Two 6 mm leads feed a motor in a robot's wrist, which bends ±125°. They must wind on and off at the bending axis, then turn into a hollow stub there, never tighter than 18 mm in radius.

Datum: the stub's axis and outer face; angles anticlockwise, seen from outside. The stub's collar is 66 mm across and stands 5.5 mm proud of a bearing, its bore 26 mm, with three M4 threads on 48 mm at 90°, 210° and 330°. At mid-travel the leads arrive at 90°, one above the other, heading clockwise at a radius of 48.9 mm, and should still touch at both ends of travel. A flat 2 mm lid with 4 mm screw heads will close the outside.

A cover lies 25 mm out, and its wall is at radius 68 mm. A fixed pin head, 26 mm across and 63 mm from the axis, stands 4.5 mm above the datum face. Dry inside; the pull is a few newtons. 400 a year.

The leads have to turn from a rim into a central hole, which takes a curved channel, a drum and a rounded well in one piece. At 400 a year a mould would not pay, so it is sintered from PA12 powder, which is also kind to cable sheaths once its grainy skin has been vapour-smoothed.

The drum's rim has a radius of 45.9 mm, which puts the leads' middle at 48.9. They wrap it by 130° at mid-travel, so 5° is left at one end.

From the rim a 6.4 mm channel curls inward on a 22 mm radius to a well over the bore, where the leads dive into the stub. The channel's arc sweeps 135° and ends where it touches the rim. A full half turn would run on 45° past that point and cut a notch there, 24° long and 3.9 mm deep, on whose sharp edge the wound leads would chafe. The channel's play still leaves a step of 0.2 mm where the leads turn in, so both corners of its mouth are rounded to 1.5 mm.

The leads lie between 5.5 and 17 mm, 1 mm clear of the pin head. Two of them stack to 12 mm in that 11.5 mm, so the lid grips them. A small lip below keeps them on the rim. With lid and screw heads the height is 23 mm of the 25.

A 2 mm skirt centres the guide on the collar.

The model, in CadQuery:

```python
"""Lead guide. z = 0 is the stub's outer face; the guide is drawn 85 degrees anticlockwise of its place on the stub."""

import math
import cadquery as cq

CLEAR = {3: 3.4, 4: 4.5, 5: 5.5, 6: 6.6, 8: 9, 10: 11, 12: 13.5, 16: 17.5}


def polar(radius, angle, centre=(0, 0)):
    return centre[0] + radius * math.cos(math.radians(angle)), centre[1] + radius * math.sin(math.radians(angle))


STUB_BORE = 26
STUB_PCD = 48
STUB_COLLAR = 66
J6_LEAD = 6
GUIDE_FLOOR = 5.5
GUIDE_HEIGHT = 17
GUIDE_CURL_AT, GUIDE_CURL_R = (19, 19), 22
GUIDE_TURN = -85  # from the guide as drawn to its place on the stub; at mid-travel the leads then wrap the rim by 130 degrees
DRUM_R = math.hypot(*GUIDE_CURL_AT) + GUIDE_CURL_R  # to the leads' middle

rim, collar, bore, well = DRUM_R - J6_LEAD / 2, STUB_COLLAR / 2 + 0.2, STUB_BORE / 2, GUIDE_CURL_AT[0] + 0.5

half = (J6_LEAD + 0.4) / 2
inner, outer = GUIDE_CURL_R - half, GUIDE_CURL_R + half
start, end = -90, 45  # ends where it touches the rim
middle = (start + end) / 2
channel = (
    cq.Workplane("XY")
    .moveTo(*polar(outer, start, GUIDE_CURL_AT))
    .threePointArc(polar(outer, middle, GUIDE_CURL_AT), polar(outer, end, GUIDE_CURL_AT))
    .threePointArc(polar(half, end + 90, polar(GUIDE_CURL_R, end, GUIDE_CURL_AT)), polar(inner, end, GUIDE_CURL_AT))
    .threePointArc(polar(inner, middle, GUIDE_CURL_AT), polar(inner, start, GUIDE_CURL_AT))
    .threePointArc(polar(half, start - 90, polar(GUIDE_CURL_R, start, GUIDE_CURL_AT)), polar(outer, start, GUIDE_CURL_AT))
    .wire()
)
walls = (
    cq.Sketch()
    .circle(rim)
    .circle(well, mode="s")
    .face(channel.val(), mode="s")
    .clean()
    .vertices()
    .filter(lambda v: math.hypot(v.X, v.Y) > rim - 0.01 and v.Y > 1)
    .fillet(1.5)  # both corners of the channel's mouth
    .reset()
)

base = (
    cq.Workplane("XZ")
    .polyline([
        (bore, 0), (collar, 0), (collar, -2), (rim, -2), (rim, 1.5), (DRUM_R, 2.5), (DRUM_R, 4.5),
        (rim, GUIDE_FLOOR), (well, GUIDE_FLOOR), (bore, GUIDE_FLOOR - 1.7),
    ])
    .close()
    .revolve(360, (0, 0), (0, 1))
    .edges("%CIRCLE")
    .edges(cq.selectors.RadiusNthSelector(0))
    .edges(">Z")
    .fillet(3)
)

result = (
    base
    .union(cq.Workplane("XY", origin=(0, 0, GUIDE_FLOOR)).placeSketch(walls).extrude(GUIDE_HEIGHT - GUIDE_FLOOR))
    .copyWorkplane(cq.Workplane("XY", origin=(0, 0, GUIDE_HEIGHT)))
    .polarArray(STUB_PCD / 2, 90 - GUIDE_TURN, 360, 3)
    .hole(CLEAR[4])
)
```
